Behind a servo motor's end shield, this part carries the encoder and backs the wave spring that preloads the rear bearing, 6,000 times a year. From the shield's seat, rearward: the bearing's face lies at -4 in a 35.02 mm bore, and the spring needs 2 mm; a lamp holder stands at 4.5, with M2 screws at x -14.5, y ±6.5; a hub 18 across turns from 6.5 on, with a 35 mm code disc at 17.5 and a set screw at 9.7 that a key must reach from above; a cover, whose bore narrows from 50 mm at its mouth to 49.5 mm at the board, joins at 14.8 with M2 screws at x ±24.5, y ±24; and a 48 mm board lies at 21, with three M2 screws at 30, 150 and 270° and two 2.5 mm dowels at 210 and 330° on a 43 circle. Four M3 screws at 60, 120, 240 and 300° on a 42 circle enter the shield (all angles from x toward y), a lid 40 above the axis takes two M2.5 screws at 9.7, x ±12.2, and splash must stay out.

Lamp, board and bearing spring all refer to one axis, so one casting carries them all. It is die-cast in A380 and turned from both sides.

A spigot of 34.99 mm enters the bearing's bore by 2 mm. It centres the base and leaves the spring its 2 mm. Round it, a groove 1.15 mm deep squeezes a 1.5 mm O-ring by 23%.

The body is 56 mm wide, with a 16 mm hole for the shaft. Its floor is 4.5 mm thick at the M3 screws, 3.5 mm round the shaft's hole and 2 mm in the bay under the deck. Five posts rise from it to the board. Their tops are turned to one level; three are tapped, and two hold dowels, which place the board more closely than screws. Above the joint the posts are turned to 49.2 mm, so the cover slips over them.

A flat deck 40 mm above the axis has a 5 mm hole for the key, with an O-ring recess and two M2.5 threads for its lid. Pockets 3 mm deep lighten the thick corners.

The model, in CadQuery:

```python
"""Encoder base. z runs rearward from the lamp holder's foot, 4.5 behind the shield's seat; y is up."""

from math import cos, radians, sin, tan
import cadquery as cq

PITCH = {2: 0.4, 2.5: 0.45, 3: 0.5, 4: 0.7, 5: 0.8, 6: 1.0}
CLEARANCE = {2: 2.4, 2.5: 2.9, 3: 3.4, 5: 5.5, 8: 9.0}
DRILL_POINT = 140
SMALL_LEAD_IN = 0.3
CAST_STOCK = 0.5
CAST_FILLET = 1
FLANGE_T = 10
FRAME_Z = FLANGE_T
FRAME_L = 63.5
PLATE_Z = FRAME_Z + FRAME_L
SEAT_H = 4
REAR_BEARING = (15, 35, 11, 21.4)
BASE_Z, BASE_L = 82, 10.3
HOUSING_W, DECK_W, DECK_H, SHOULDER_H, HOUSING_FOOT = 56, 44, 40, 30, 28.5
DECK_STOCK = 0.9
BASE_NECK_D, BASE_NECK_H, BASE_HOLE_D = 55, BASE_Z - PLATE_Z - SEAT_H, 16
BASE_FLOOR_T = 3.5
BASE_SPIGOT_H = 2
BASE_SPIGOT_BORE = 28
BASE_GROOVE = (48, 52, 1.15)
BASE_SCREW_R = 21
BASE_SCREW_ANGLES = (60, 120, 240, 300)
ROOM_D, ROOM_TOP_W, ROOM_TOP_H, BAY_FLOOR_T = 50, 35, 33.6, 2
BASE_CORING = (2, 3)  # rim, depth
POST_R, POST_W, POST_ANGLES, POST_PILOT_D, POST_TAP = 21.5, 5.5, (30, 150, 270), 49.2, 5.2
DOWEL_ANGLES = (210, 330)
DOWEL_D = 2.5
DOWEL_DEPTH = 4
DOWEL_DRILL = 2.35
DOWEL_GRIP = 0.02
COVER_SCREWS, COVER_TAP = [(x, y) for x in (-24.5, 24.5) for y in (-24, 24)], 5.6
PORT_DEPTH = 8
PORT_TAP = 4.5
RING_SEAT = 2.5
RING_SEAT_DEPTH = 0.8
HATCH_Z = 87.2
HATCH_SCREW_X = 12.2
HATCH_HOLE_D = 5
TRACK_X = -14.5
HOLDER_SCREW_Y = 6.5
HOLDER_TAP = 4.2
BOARD_Z = 98.5


def polar(r, angle):
    return r * cos(radians(angle)), r * sin(radians(angle))


def round_about(r, angles):
    """Places on a circle, each turned outward."""
    return [cq.Location((*polar(r, a), 0), (0, 0, 1), a) for a in angles]


def turned(*points):
    """A turned solid, from (radius, z) points; a third number rounds that corner."""
    outline = [p[:2] for p in points]
    section = cq.Sketch().polygon(outline + outline[:1])
    for r, z, radius in [p for p in points if len(p) == 3]:
        corner = cq.selectors.NearestToPointSelector((r, z, 0))
        section = section.vertices(corner).fillet(radius).reset()
    return cq.Workplane("XZ").placeSketch(section).revolve(360, (0, 0, 0), (0, 1, 0))


def level(z):
    return cq.Workplane("XY", origin=(0, 0, z))


def drill_point(d):
    return d / 2 / tan(radians(DRILL_POINT / 2))


def drilled_depth(d, depth):
    """Depth of the tap drill's full diameter under a thread of that depth."""
    return depth + 2 * PITCH[d]


def tapped(d, depth):
    """A blind tapped hole from the origin toward -z."""
    core, floor = (d - PITCH[d]) / 2, drilled_depth(d, depth)
    return turned((0, 0), (d / 2, 0), (d / 2, -depth), (core, -depth), (core, -floor),
                  (0, -floor - drill_point(2 * core)))


def drilled(d, depth):
    """A blind drilled hole from the origin toward -z."""
    return turned((0, 0), (d / 2, 0), (d / 2, -depth), (0, -depth - drill_point(d)))


def holes(hole, places, z=0):
    """The same hole at several places on a level."""
    shape = hole.val()
    return level(z).pushPoints(places).eachpoint(lambda loc: shape.moved(loc), True)


def housing_outline(top=DECK_H):
    """The outline of the encoder's base and of its cover's flange."""
    lean = (HOUSING_W - DECK_W) / 2 / (DECK_H - SHOULDER_H)
    w, foot, r = HOUSING_W / 2, -HOUSING_FOOT, 1.5
    top_w = DECK_W / 2 - (top - DECK_H) * lean
    return (
        cq.Workplane("XY")
        .moveTo(-w + r, foot)
        .lineTo(w - r, foot)
        .tangentArcPoint((w, foot + r), relative=False)
        .lineTo(w, SHOULDER_H)
        .lineTo(top_w, top)
        .lineTo(-top_w, top)
        .lineTo(-w, SHOULDER_H)
        .lineTo(-w, foot + r)
        .tangentArcPoint((-w + r, foot), relative=False)
        .close()
    )


def room_outline():
    """The room in the encoder: round about the disc, with a bay for the leads on top"""
    return (
        cq.Sketch()
        .circle(ROOM_D / 2)
        .push([(0, ROOM_TOP_H / 2)])
        .rect(ROOM_TOP_W, ROOM_TOP_H)
        .reset()
        .clean()
        .vertices(cq.selectors.BoxSelector((-ROOM_D, 1, -1), (ROOM_D, ROOM_D, 1)))
        .fillet(1.5)
        .reset()
    )


def base_coring():
    """Pockets under the four thick corners, facing the end shield"""
    pockets = (
        cq.Sketch()
        .face(housing_outline().offset2D(-BASE_CORING[0]).val())
        .circle(BASE_NECK_D / 2 + 0.3, mode="s")
        .rect(ROOM_TOP_W + 2 * BASE_CORING[0], 2 * DECK_H, mode="s")
    )
    return level(-0.5).placeSketch(pockets).extrude(BASE_CORING[1] + 0.5, taper=3)


def base_casting():
    """Parted at z = 0, where the round neck meets the body."""
    top, face, neck_r = BASE_L + CAST_STOCK, -BASE_NECK_H - CAST_STOCK, BASE_NECK_D / 2
    spigot_r, recess_r, hole_r = REAR_BEARING[1] / 2 + CAST_STOCK, BASE_SPIGOT_BORE / 2, BASE_HOLE_D / 2
    inner, outer, floor = BASE_GROOVE[0] / 2, BASE_GROOVE[1] / 2, BASE_GROOVE[2] - BASE_NECK_H
    body = housing_outline(DECK_H + DECK_STOCK).extrude(top, taper=1.5)
    room = level(top).placeSketch(room_outline()).extrude(BAY_FLOOR_T - top, taper=3)
    disc_room = turned((0, 0), (ROOM_D / 2 - 0.9, 0, 0.5), (ROOM_D / 2 - 0.75, BAY_FLOOR_T), (0, BAY_FLOOR_T))
    neck = turned((hole_r, 0), (neck_r, 0), (neck_r - 0.2, face), (outer + 0.1, face), (outer, floor, 0.5), (inner, floor, 0.5),
                  (inner - 0.1, face), (spigot_r + 0.1, face), (spigot_r, face - BASE_SPIGOT_H), (recess_r, face - BASE_SPIGOT_H),
                  (recess_r - 0.3, -BASE_FLOOR_T, CAST_FILLET), (hole_r + 0.3, -BASE_FLOOR_T))
    # posts for the board
    posts = (
        cq.Workplane("XY")
        .pushPoints(round_about(POST_R + 1, POST_ANGLES + DOWEL_ANGLES))
        .slot2D(2 + POST_W + 0.8, POST_W + 0.8)
        .extrude(BOARD_Z - BASE_Z + CAST_STOCK, taper=1.5)
    )
    return body.cut(room).cut(disc_room).union(neck).union(posts).cut(base_coring())


HOLDER_SCREWS = [(TRACK_X, y) for y in (-HOLDER_SCREW_Y, HOLDER_SCREW_Y)]
BASE_SPIGOT_D = REAR_BEARING[1] - 0.01

out, post_top, c = HOUSING_W, BOARD_Z - BASE_Z, SMALL_LEAD_IN
spigot_r, spigot_end, pilot_r = BASE_SPIGOT_D / 2, -BASE_NECK_H - BASE_SPIGOT_H, POST_PILOT_D / 2

base = base_casting()
base = base.cut(turned((0, -out), (out, -out), (out, -BASE_NECK_H), (spigot_r, -BASE_NECK_H), (spigot_r, spigot_end + c),
                       (spigot_r - c, spigot_end), (0, spigot_end)))
base = base.cut(turned((0, post_top), (pilot_r - c, post_top), (pilot_r, post_top - c), (pilot_r, BASE_L), (out, BASE_L),
                       (out, out), (0, out)))
base = base.cut(cq.Workplane("XY").box(out, 2, out, centered=(True, False, True)).translate((0, DECK_H, 0)))

# a hole through the deck with a recess for an O-ring at its mouth, between the hatch's screws
deck = cq.Workplane(cq.Plane(origin=(0, DECK_H, HATCH_Z - BASE_Z), xDir=(1, 0, 0), normal=(0, 1, 0)))
base = (
    base.copyWorkplane(deck)
    .pushPoints([(0, 0)])
    .cboreHole(HATCH_HOLE_D, HATCH_HOLE_D + RING_SEAT, RING_SEAT_DEPTH, PORT_DEPTH)
    .pushPoints([(-HATCH_SCREW_X, 0), (HATCH_SCREW_X, 0)])
    .hole(2.5, PORT_TAP)
)

base = base.cut(
    cq.Workplane("XY")
    .pushPoints(round_about(BASE_SCREW_R, BASE_SCREW_ANGLES))
    .circle(CLEARANCE[3] / 2)
    .extrude(-BASE_NECK_H)
)
base = base.cut(holes(tapped(2, HOLDER_TAP), HOLDER_SCREWS))
base = base.cut(holes(tapped(2, COVER_TAP), COVER_SCREWS, BASE_L))
base = base.cut(holes(tapped(2, POST_TAP), round_about(POST_R, POST_ANGLES), post_top))
base = base.cut(
    level(post_top)
    .pushPoints(round_about(POST_R, DOWEL_ANGLES))
    .circle((DOWEL_D - DOWEL_GRIP) / 2)
    .extrude(-(DOWEL_DEPTH + 0.5))
)
base = base.cut(holes(drilled(DOWEL_DRILL, DOWEL_DEPTH + 1), round_about(POST_R, DOWEL_ANGLES), post_top))

result = base
```
